Between a robot's base and its tub runs an open slot, 40 mm high, for two lidars. The piece wanted is the island in that slot: it hides posts and cables, holds two loudspeakers and lets the tub's air out.

Datum: the base's flat top, at the centre; x across, y to the rear, mm.
- Base: pilot, 14 diameter and 3 high, at the centre; bosses for 3.5 mm tapping screws at (±100,±70).
- Posts: 16 diameter at (±165,±85).
- Cable ways: 64x20 at (0,±128).
- Dampers with 50x24 flanges, long along y, lift out at (±128,0).
- Loudspeakers: 20x70x28, facing outward at x ±168, with ears 82 apart along y, reaching 8 below the ears.
- Lidars: 48 diameter at (0,±172); each must see 210 degrees.

A fan blows 11 m³/h down into the island. Spilt water may enter from above and must not run into the cable ways. Annual need: 1,000.

Slits, collars and speaker bosses in one thin shell point to an injection moulding, here in PC-ABS with 2.5 mm walls. It is an open box, 370 × 292 mm at its top and 39.6 high.

Its corners are cut from (68, 146) to (185, 107). From a lidar at y = 172 the view passes them about 19 degrees behind square, which gives some 218 degrees.

Each side has 16 slits for sound and each end 18 for air. The end slits give about 3,300 mm² in all, so the fan's air leaves at about 0.9 m/s at most. All slits are open at the rim and the walls lean 3 degrees, so the mould's halves shut in them without slides.

The side slits start 6 mm above the datum, while collars round the cable and damper ways rise to 9 mm: pooled water runs out sideways before it reaches the ways. The post holes have 1 mm of play all round, so some water that runs down a post can drip past it. Open at the floor, 3.5 mm below the side slits, they would also drain a shallow pool into the base, so each has a collar that rises to 9 mm, 18 mm inside and 1.8 mm thick at its foot. Water below the slits stays on the floor until the air dries it. Bosses 9 mm high lift the speakers' ears, so their cases clear the floor by 1 mm. A pool up to the slits stands 2.5 mm up the cases, so these must be watertight that far. The 14.6 mm centre hole fits over the pilot. It has such a collar too, as the pool would seep through its 0.3 mm of play and under the island.

CAD program (CadQuery, mm):

```python
"""Slot core. The datum, the base's flat top, lies at z = 210 (CAP_TOP)."""

import math
import cadquery as cq

SIDES = (1, -1)
FAR = 400  # beyond the piece's walls
CLEAR = {3: 3.4, 3.5: 4, 4: 4.5, 5: 5.5, 6: 6.6, 8: 9}  # clearance holes, by screw
THIN_WALL = 2.5
RIB = 1.8
DRAFT = 0.75
SEAM = 0.6
BOSS_D, PILOT_D, TAPPING_D = 7.5, 2.8, 3.5  # bosses for thread-forming screws
CAP_TOP = 210
CAP_PILOT_D = 14
CORE_CORNERS, CORE_R = ((185, 107), (68, 146)), 12  # the island in the lidar slot
CORE_DRAFT = 3  # the mould's halves shut on each other in its slits
GRILLE_COUNT, GRILLE_PITCH, GRILLE_W, GRILLE_Z = 16, 8.1, 3.6, 216
VENT_X, VENT_Z = (30, 38, 46, 54, 78, 86, 94, 102, 110), 222
CORE_SCREW, COLLAR_TOP = (100, 70), GRILLE_Z + 3  # collars round the ways for cables and dampers, the posts and the pilot stand higher than the grilles' sills
PLATE_T = 4
BODY_Z = 254
POST_D = 16
POST_AT = (165, 85)
WAY_Y, WAY_L, WAY_W = 128, 64, 20  # two cable ways rise through the slot's island
ROD_X = 128
DAMPER_WAY = (30, 56)  # the opening, along x and y, through which each damper lifts out
DAMPER_WAY_R = 10
SPEAKER_X = 168
SPEAKER_HOLES = 82
SPEAKER_BOSS = 9


def tan(degrees):
    return math.tan(math.radians(degrees))


def four(x, y):
    return [(u * x, v * y) for u in SIDES for v in SIDES]


SPEAKER_SCREWS = four(SPEAKER_X, SPEAKER_HOLES / 2)


def peg(start, way, length, d, draft):
    """A round peg or hole; with draft it narrows on its way."""
    return cq.Solid.makeCone(d / 2, d / 2 - length * tan(draft), length, cq.Vector(*start), cq.Vector(*way))


def way_wire(side, z, grow=0):
    return cq.Workplane(origin=(0, side * WAY_Y, z)).slot2D(WAY_L + 2 * grow, WAY_W + 2 * grow).val()


def damper_way(side, z, grow=0):
    width, height = (size - 2 * DAMPER_WAY_R for size in DAMPER_WAY)
    return cq.Workplane(origin=(side * ROD_X, 0, z)).rect(width, height).offset2D(DAMPER_WAY_R + grow).val()


CORE_TOP = BODY_Z - PLATE_T - 0.4


def slot_core_body(inset=0):
    quarter = list(CORE_CORNERS)
    corners = quarter + [(-x, y) for x, y in quarter[::-1]]
    corners += [(-x, -y) for x, y in corners]
    wire = cq.Wire.makePolygon([cq.Vector(x, y, CORE_TOP) for x, y in corners], close=True)
    wire = wire.fillet2D(CORE_R, wire.Vertices())
    if inset:
        wire = wire.offset2D(-inset)[0]
    body = cq.Workplane(obj=wire).toPending().extrude(-(CORE_TOP - CAP_TOP - inset), taper=CORE_DRAFT)
    if inset:
        body = body.faces("<Z").edges().fillet(inset / 2)
    return body


floor = CAP_TOP + THIN_WALL


def slits(plane, places, z):
    cutters = cq.Workplane(plane)
    for u in places:
        cutters = cutters.polyline([
            (u - GRILLE_W / 2 + 0.3, z),
            (u + GRILLE_W / 2 - 0.3, z),
            (u + GRILLE_W / 2 + 0.1, BODY_Z),
            (u - GRILLE_W / 2 - 0.1, BODY_Z),
        ]).close()
    return cutters.extrude(FAR, both=True)


def collars(low, root, tip):
    return [
        cq.Solid.makeLoft([wire(side, low, root), wire(side, COLLAR_TOP, tip)], True)
        for side in SIDES
        for wire in (way_wire, damper_way)
    ]


round_ways = [(x, y, POST_D + 2) for x, y in four(*POST_AT)] + [(0, 0, CAP_PILOT_D + SEAM)]  # for the posts and the pilot

core = (
    slot_core_body()
    .cut(slot_core_body(THIN_WALL))
    .cut(slits("YZ", [(k - (GRILLE_COUNT - 1) / 2) * GRILLE_PITCH for k in range(GRILLE_COUNT)], GRILLE_Z))
    .cut(slits("XZ", [side * x for x in VENT_X for side in SIDES], VENT_Z))
)

for x, y in SPEAKER_SCREWS:
    core = core.union(peg((x, y, floor + SPEAKER_BOSS), (0, 0, -1), SPEAKER_BOSS + 1, BOSS_D, -DRAFT))
for collar in collars(floor - 1, RIB, RIB - 0.15):
    core = core.union(collar)
for x, y, d in round_ways:
    core = core.union(peg((x, y, floor - 1), (0, 0, 1), COLLAR_TOP - floor + 1, d + 2 * RIB, DRAFT))

for opening in collars(CAP_TOP, 0, 0.15):
    core = core.cut(opening)
for x, y, d in round_ways:
    core = core.cut(peg((x, y, CAP_TOP), (0, 0, 1), COLLAR_TOP - CAP_TOP, d, -DRAFT))

pilots = (
    cq.Workplane(origin=(0, 0, floor + SPEAKER_BOSS))
    .pushPoints(SPEAKER_SCREWS)
    .circle(PILOT_D / 2)
    .extrude(-(SPEAKER_BOSS + 0.5))
)
screws = (
    cq.Workplane(origin=(0, 0, CAP_TOP))
    .pushPoints(four(*CORE_SCREW))
    .circle(CLEAR[TAPPING_D] / 2)
    .extrude(THIN_WALL)
)

result = core.cut(pilots).cut(screws)
```
